- A sheet of the magnet-carrying core in a servomotor's rotor, 120 mm long. One different sheet ends the pack.
- Shaft seat: 40.06 ±0.008 mm. The core has to pass 111 N m to it with nothing else to help.
- Magnets: ten round the core, inner radius 33.03 mm, each spanning 32°. They are glued on, evenly spaced and in straight rows.
- Field in the gap about 0.9 T. Speed to 4,000 rpm.
- The pack is heated to 300 °C for fitting and must stay in one piece.
- 478,000 a year.

The pack has to survive 300 °C, which rules out most bonding varnish. Instead the die half-shears five pegs in each 0.5 mm sheet of M400-50A and presses them into the sheet before. They are 2 mm across on a 49 mm circle, and they also keep the sheets in line.

The outside is 66 mm, which leaves 0.03 mm for glue under the magnets. Ten noses, 2 mm wide and 0.8 high, stand in the 2.3 mm gaps between magnets and space them while the glue sets.

The bore is 40 ±0.036 mm. On the given seat that is 0.016 to 0.104 tight. Even the loosest case presses with about 26 MPa, good for some 790 N m at a friction of 0.1 before losses to rough edges, so no key is cut into the sheet. The 13 mm of steel between bore and magnets carries half a pole's flux at about 0.7 T.

CAD program (CadQuery, mm):

```python
"""Rotor lamination."""

import cadquery as cq

SHEET = 0.5
INTERLOCK_D, INTERLOCK_H, INTERLOCK_FIT = 2, 0.3, 0.02  # half-sheared pegs: the die presses each sheet into the one before
POLES = 10
CORE_OD = 66
CORE_BORE = 40
CORE_INTERLOCK_PCD = 49
SPACER_W, SPACER_H = 2, 0.8

core = cq.Workplane("XY").circle(CORE_OD / 2).circle(CORE_BORE / 2).extrude(SHEET)
spacers = (
    cq.Workplane("XY")
    .polarArray(CORE_OD / 2, 180 / POLES, 360, POLES)  # noses space the magnets; the interlocks keep them in line
    .rect(2 * SPACER_H, SPACER_W)
    .extrude(SHEET)
)

sockets = (
    cq.Workplane("XY")
    .polarArray(CORE_INTERLOCK_PCD / 2, 0, 360, POLES // 2)
    .circle(INTERLOCK_D / 2)
    .extrude(INTERLOCK_H)
)
pegs = (
    cq.Workplane("XY", origin=(0, 0, SHEET))
    .polarArray(CORE_INTERLOCK_PCD / 2, 0, 360, POLES // 2)
    .circle((INTERLOCK_D + INTERLOCK_FIT) / 2)
    .extrude(INTERLOCK_H)
)

result = core.union(spacers).cut(sockets).union(pegs)
```
